Two 6001 ball bearings, 28 mm outside and 8 mm wide, carry a small spindle in an aluminium housing. This part keeps their outer rings apart. The 28 mm bore is 31.7 mm deep, and the stack of bearing, spacer and bearing must stand 0.3 mm proud for a cover to clamp it with about 4 kN. Inside, a sleeve 16 mm in diameter turns with the spindle and must not be touched. The bearings are preloaded by hundredths of a millimetre, so any tilt between the rings matters. Make 24 a year.

The bore fixes the length: 31.7 + 0.3 − 2 × 8 = 16 mm.

It is a plain ring, turned from 303 stainless. Its end faces are then ground parallel, because a wedge here would tilt one bearing and spoil the preload.

The outside is 27.9 mm, so the ring slides into the 28 mm bore with 0.1 mm of play and the bearings do the centring. The 23 mm bore clears the turning sleeve by 3.5 mm all round and keeps the ring's faces on the outer rings. With 0.3 mm chamfers outside, each face has 170 mm², so the cover's 4 kN press it with 24 MPa, which is low for this steel.

CAD program (FreeCAD, mm):

```python
"""Outer spacer."""

import FreeCAD as App
import Part
from FreeCAD import Vector

UP = Vector(0, 0, 1)
BEARING_D = 28
SPACER_L = 16


def rod(diameter, start, way, length):
    return Part.makeCylinder(diameter / 2, length, start, way)


def ring(bore, outside, length, edge=0.3):
    sleeve = rod(outside, Vector(0, 0, 0), UP, length)
    if edge:
        rims = [e for e in sleeve.Edges if isinstance(e.Curve, Part.Circle)]
        sleeve = sleeve.makeChamfer(edge, rims)
    return sleeve.cut(rod(bore, Vector(0, 0, 0), UP, length))


OUTER_SPACER = (BEARING_D - 5, BEARING_D - 0.1, SPACER_L)

result = ring(*OUTER_SPACER)
Part.show(result)
```
